Design the pinion that sits on a servo motor's shaft and drives the base joint of a robot arm, in oil, at about 3,070 rpm and in both directions. From the motor's flange face, the 28 mm shaft has its shoulder at 8 mm and ends at 36 mm, with a key 8 mm wide from 11 to 33 mm that stands 3 mm proud. The mating wheel has 102 teeth of module 2.5 and 20°, lies between 62 and 84 mm, and its axis is 150 mm away. The motor goes in with the pinion fitted, through a 60 mm hole. Torque is 26 Nm continuous and 80 Nm at peak; 800 a year.

An axis distance of 150 mm leaves 2 × 150 / 2.5 − 102 = 18 teeth, enough to avoid undercut without a profile shift. The tips measure 50 mm and pass the 60 mm hole. At peak the teeth carry 80 / 0.0225 = 3.6 kN, so I use 16MnCr5, hobbed and then case-hardened at the teeth.

The teeth run from 61 to 85 mm and overlap the wheel by 1 mm at each end. They start well beyond the shaft's end, so the piece is a 44 mm sleeve on the shaft, then a solid 38 mm neck, then the teeth. The neck lies just under the tooth roots and gives the hob 15 mm to run out before the sleeve.

The 28 mm bore is ground after hardening. A keyway carries the torque, and an M6 set screw opposite the key stops the pinion from creeping along the shaft. The bore is closed at 39 mm, and a keyway that stops against solid metal leaves a slotting tool no room to run out. So the keyway ends in a relief groove of 36 mm diameter, from 34 to 39 mm: it clears the keyway's corners, which lie on 35.3 mm, and leaves 4 mm of sleeve wall. The key ends at 33 mm and keeps its full length in the keyway.

CAD program (build123d, mm):

```python
"""A1 pinion."""

import math
from collections import namedtuple
from types import SimpleNamespace as Sizes
from build123d import *

FLANGE_DOWN = 250
PITCH = {3: 0.5, 4: 0.7, 5: 0.8, 6: 1, 8: 1.25, 10: 1.5, 12: 1.75, 16: 2, 20: 2.5, 24: 3}
DRILL_POINT = 118
CUT = Mode.SUBTRACT
Holes = namedtuple("Holes", "at points d depth kind sink pitch drilled", defaults=("clear", None, None, None))
CENTRE = [(0, 0)]


def polar(radius, angle):
    return radius * math.cos(math.radians(angle)), radius * math.sin(math.radians(angle))


def plus_z(z, x=0, y=0):
    return Plane((x, y, z), (1, 0, 0), (0, 0, 1))


def minus_x(x, y=0, z=0):
    return Plane((x, y, z), (0, -1, 0), (-1, 0, 0))


MAIN_MOTOR = Sizes(name="Main motor", kw=6, torque=26, peak=90, amps=14, brake=32, kg=27, square=180, length=300, flange=16, corner=50, pilot=130, way=116, spigot=6,
                   circle=200, screw=12, screw_length=35, shaft=28, shaft_length=36, key=(8, 7, 22), stator=160, rotor=92, bearing=(30, 62, 16), cap=128, cap_length=34, sleeve=44)
WRIST_MOTOR = Sizes(name="Wrist motor", kw=2.5, torque=8, peak=25, amps=5, brake=12, kg=10, square=126, length=220, flange=12, corner=31, pilot=95, way=81, spigot=6,
                    circle=145, screw=8, screw_length=25, shaft=19, shaft_length=28, key=(6, 6, 14), stator=112, rotor=62, bearing=(20, 47, 14), cap=104, cap_length=24, sleeve=34)
DRIVES = {
    "A1": Sizes(motor=MAIN_MOTOR, kg=140, peak=12000, length=160, carrier=340, case=410, flange=480, flange_from=55, flange_to=143, inner=(290, 12, 15, 16, 55), outer=(446, 18, 0, 12, 110),
                pin_circle=330, pin=14, throw=3, crank=54, bore=92, module=2, sun=60, planet=45, shift=0, topping=0, face=16, spur=(2.5, 18, 102, 22), motor_angle=180, bearing=(100, 125, 13), bearing_kg=0.31, tube=(77, 85), gear_bore=89, seal=(85, 105, 10)),
    "A2": Sizes(motor=MAIN_MOTOR, kg=72, peak=13000, length=125, carrier=306, case=346, flange=400, flange_from=65, flange_to=90, inner=(276, 20, 9, 12, 40), outer=(374, 24, 7.5, 12, 45),
                pin_circle=260, pin=12, throw=2.4, crank=46, bore=52, module=1.75, sun=12, planet=66, shift=0.4, topping=0, face=14, spur=None, face_ring=(150, 3)),
    "A3": Sizes(motor=MAIN_MOTOR, kg=48, peak=9000, length=115, carrier=250, case=290, flange=344, flange_from=62, flange_to=85, inner=(222, 16, 11.25, 12, 45), outer=(318, 24, 7.5, 10, 40),
                pin_circle=216, pin=10, throw=2, crank=34, bore=36, module=1.5, sun=12, planet=69, shift=0.4, topping=0.3, face=14, spur=None, face_ring=(150, 3)),
    "A5": Sizes(motor=WRIST_MOTOR, kg=17, peak=2400, length=85, carrier=180, case=206, flange=244, flange_from=44, flange_to=60, inner=(162, 16, 11.25, 8, 35), outer=(226, 16, 11.25, 8, 30),
                pin_circle=154, pin=7, throw=1.4, crank=24, bore=30, module=1.25, sun=12, planet=45, shift=0.4, topping=0, face=10, spur=None, face_ring=(110, 3)),
    "A6": Sizes(motor=WRIST_MOTOR, kg=13, peak=1500, length=75, carrier=176, case=200, flange=240, flange_from=30, flange_to=45, inner=(140, 12, 15, 8, 25), outer=(221, 12, 15, 8, 30),
                pin_circle=174, pin=6, throw=1.2, crank=20, bore=70, module=1.25, sun=66, planet=36, shift=0, topping=0, face=10, spur=(2, 29, 96, 14), motor_angle=120, bearing=(75, 95, 10), bearing_kg=0.15, tube=(60, 65), gear_bore=67, seal=(65, 80, 8)),
}
CARRIER_SEAT = 6  # depth of a carrier's pilot seat
HOB_RUN_OUT = 14
BASE = Sizes(across=830, diagonal=900, foot=30, wall=14, top=241, deck=205, deck_d=400, cone_d=690, shoulder_d=450, shoulder=222,
             hump_foot=(750, 320, 50), hump_top=(580, 250, 45), hump_height=200, window=(190, 76, 26), window_up=128,
             tower_front=-262, tower_back=-350, tower_width=270, tower_top=322, tunnel=(200, 130, 25), tunnel_up=115, web=(60, 230), niche=(196, 88, 20), niche_up=240, niche_depth=72, bolt_out=408, bolt_apart=200, dowel=20, dowel_out=380)
A1_FACE = BASE.top - CARRIER_SEAT
COLUMN = Sizes(face=A1_FACE + DRIVES["A1"].flange_to, a1_motor=512, a2_motor=10, a2_pad=250, pinion_way=60, a2_carrier=45, wall=14, drum=364, well_floor=496, pivot=(-450, 635), pivot_face=221, pivot_back=24, pivot_boss=104, pivot_pocket=74,
               stop_radius=236, buffers=(-7, 152), breather_angle=72, cover=(92, 640), cover_face=-202, cover_d=88, cover_hole=48, cover_screws=70, gear_room=(356, 453), cable_hole=(700, -45, 64))
LINK = Sizes(a2_face=COLUMN.a2_carrier + DRIVES["A2"].flange_to, a3_face=95, parting=185, wall=11, a2_drum=402, a3_drum=346, shoulder_floor=212, elbow_floor=166, elbow_pocket=236, gear_room=262, oil_room=(350, -8, 36),
             crank=(45, 205), lug=112, lug_from=178, lug_to=344, slot=(222, 288), pin_neck=52, pin_screws=72, a3_stop=(205, 135), stop_web=44, vent=40, inner_vent=(880, 40), rear_vent=(255, 235))
FOREARM = Sizes(a3_motor=-28, a3_carrier=LINK.a3_face - DRIVES["A3"].flange_to, a5_face=-20, parting=-5, wall=14, hub=304, rim=-138, rim_d=274, pocket=250, tip_drum=246, buffers=(121.5, 303.5), gauge=(190, 328),
                gear_room=150, tip_floor=38, cover_face=130, cover_d=150, cover_hole=112, cover_screws=132)
FLANGE = Sizes(d=160, thickness=20, circle=125, thread=10, dowel=10, recess=80, recess_depth=8, dowel_angle=30, spigot=(100, 4))  # ISO 9409-1-125-6-M10
A6_FACE = FLANGE.thickness - FLANGE_DOWN
WRIST = Sizes(a5_motor=-110, a5_carrier=FOREARM.a5_face - DRIVES["A5"].flange_to, hub=224, rim=-168, rim_d=208, pocket=186, face=A6_FACE + DRIVES["A6"].flange_to, top=-85, a6_motor=-64, pad=134, pad_corner=14, pad_thickness=28,
              pinion_bulge=96, pinion_room=72, gear_room=(204, -111), gauge=(136, 190), bracket_screws=[(0, -16), (0, 16)])


def outline(points, at=Plane.XY):
    """A face through corners (x, y) or (x, y, radius)."""
    face = Face(Wire.make_polygon([p[:2] for p in points]))
    for x, y, radius in (p for p in points if len(p) > 2):
        face = face.fillet_2d(radius, [face.vertices().sort_by_distance((x, y, 0))[0]])
    return at * (face if face.normal_at().Z > 0 else -face)


def turned(profile, at=Plane.XY, mode=Mode.ADD):
    """Revolves a profile of (radius, height) about the normal of `at`."""
    revolve(outline(profile, Plane(at.origin, at.x_dir, -at.y_dir)), Axis(at.origin, at.z_dir), mode=mode)


def pitch_of(holes):
    return holes.pitch or PITCH[holes.d]


def drill_of(holes):
    """The drill for these holes, and how deep its full diameter goes."""
    if "tap" in holes.kind:
        return round(holes.d - pitch_of(holes) + 0.01, 1), holes.drilled or holes.depth + (3 * pitch_of(holes) if holes.kind == "tap" else 0)
    return (holes.d - 0.3, holes.depth + 2) if holes.kind == "ream" else (holes.d, holes.depth)


def drill_holes(*groups):
    tools = []
    for holes in groups:
        drill, deep = drill_of(holes)
        sink, sunk = holes.sink or (holes.d, 0)
        profile = [(0, 0), (sink / 2, 0), (sink / 2, -sunk), (holes.d / 2, -sunk), (holes.d / 2, -holes.depth)]
        if holes.kind in ("clear", "tap through"):
            profile += [(0, -holes.depth)]
        else:
            profile += [(drill / 2, -holes.depth), (drill / 2, -deep), (0, -deep - drill / 2 / math.tan(math.radians(DRILL_POINT / 2)))]
        tool = Solid.revolve(outline(list(dict.fromkeys(profile)), Plane.XZ), 360, Axis.Z)
        tools += [holes.at.location * Pos(*point) * tool for point in holes.points]
    add(tools, mode=CUT)


BACKLASH = 0.06


def gear_outline(module, teeth, shift=0, turn=0, at=Plane.XY, topping=0):
    """Involute teeth of 20 degrees, the first on +X."""
    pressure = math.radians(20)
    pitch = module * teeth / 2
    base, tip, root = pitch * math.cos(pressure), pitch + module * (1 + shift - topping), pitch - module * (1.25 - shift)

    def half(r):
        roll = math.acos(min(base / r, 1))
        return math.degrees((math.pi / 2 + 2 * shift * math.tan(pressure) - BACKLASH) / teeth + math.tan(pressure) - pressure - math.tan(roll) + roll)

    start, edges = max(base, root), []
    radii = [start + (tip - start) * f for f in (0, 0.12, 0.35, 0.65, 1)]
    for k in range(teeth):
        middle = turn + 360 * k / teeth
        for side in (-1, 1):
            flank = [Vector(polar(r, middle + side * half(r))) for r in radii]
            edges.append(Edge.make_spline(flank) if teeth < 30 else Edge.make_three_point_arc(flank[0], flank[2], flank[-1]))
            if start > root:
                edges.append(Edge.make_line(polar(root, middle + side * half(root)), flank[0]))
        edges.append(Edge.make_three_point_arc(*(polar(tip, middle + side * half(tip)) for side in (-1, 0, 1))))
        edges.append(Edge.make_three_point_arc(*(polar(root, middle + a) for a in (half(root), 180 / teeth, 360 / teeth - half(root)))))
    return at * Face(Wire(edges))


def teeth_between(module, teeth, start, end, shift=0, turn=0, topping=0):
    extrude(gear_outline(module, teeth, shift, turn, plus_z(start), topping), end - start, dir=(0, 0, 1))


def planet_span(d):
    return d.length + 3, d.length + 3 + d.face


def wheel_span(d):
    start = planet_span(d)[1] + HOB_RUN_OUT
    return start, start + d.spur[3]


MOTOR_TO_CARRIER = {"A1": COLUMN.a1_motor - A1_FACE, "A2": COLUMN.a2_carrier - COLUMN.a2_motor, "A3": FOREARM.a3_carrier - FOREARM.a3_motor, "A5": WRIST.a5_carrier - WRIST.a5_motor, "A6": WRIST.a6_motor - A6_FACE}
SHAFT_SHOULDER = 8  # from a motor's flange face
SET_SCREW = (6, 6)


def pinion_sizes(axis):
    """A pinion lies along +Z, with z = 0 on its motor's flange face."""
    d, m, gap = DRIVES[axis], DRIVES[axis].motor, MOTOR_TO_CARRIER[axis]
    module, teeth, shift = (*d.spur[:2], 0) if d.spur else (d.module, d.sun, d.shift)
    start, end = sorted(gap - z for z in wheel_span(d)) if d.spur else (gap + z for z in planet_span(d))
    return Sizes(module=module, teeth=teeth, shift=shift, start=start - 1, end=end + 1, tip=module * (teeth + 2 + 2 * shift), neck=min(math.floor(module * (teeth - 2.5 + 2 * shift) - 0.2), m.sleeve - 4),
                 sleeve=m.sleeve, sleeve_to=m.shaft_length + 10, bore=m.shaft, bore_to=m.shaft_length + 3, key=m.key[0], key_top=m.shaft / 2 + 3.2, key_to=m.shaft_length - 1, relief=m.shaft + 8, relief_from=m.shaft_length - 2,
                 screw=Holes(minus_x(-m.sleeve / 2, 0, (SHAFT_SHOULDER + m.shaft_length) / 2), CENTRE, SET_SCREW[0], (m.sleeve - m.shaft) / 2 + 2, "tap through"))


axis = "A1"

p = pinion_sizes(axis)
with BuildPart() as pinion:
    turned([(0, SHAFT_SHOULDER), (p.sleeve / 2 - 1, SHAFT_SHOULDER), (p.sleeve / 2, SHAFT_SHOULDER + 1), (p.sleeve / 2, p.sleeve_to), (p.neck / 2, p.sleeve_to), (p.neck / 2, p.end), (0, p.end)])
    teeth_between(p.module, p.teeth, p.start, p.end, p.shift)
    turned([(0, SHAFT_SHOULDER), (p.bore / 2 + 0.3, SHAFT_SHOULDER), (p.bore / 2, SHAFT_SHOULDER + 0.3), (p.bore / 2, p.relief_from), (p.relief / 2, p.relief_from), (p.relief / 2, p.bore_to), (0, p.bore_to)], mode=CUT)  # the keyway's slotting tool runs out in the groove
    extrude(outline([(0, -p.key / 2), (p.key_top, -p.key / 2), (p.key_top, p.key / 2), (0, p.key / 2)]), p.key_to, mode=CUT)
    drill_holes(p.screw)

result = pinion.part
```
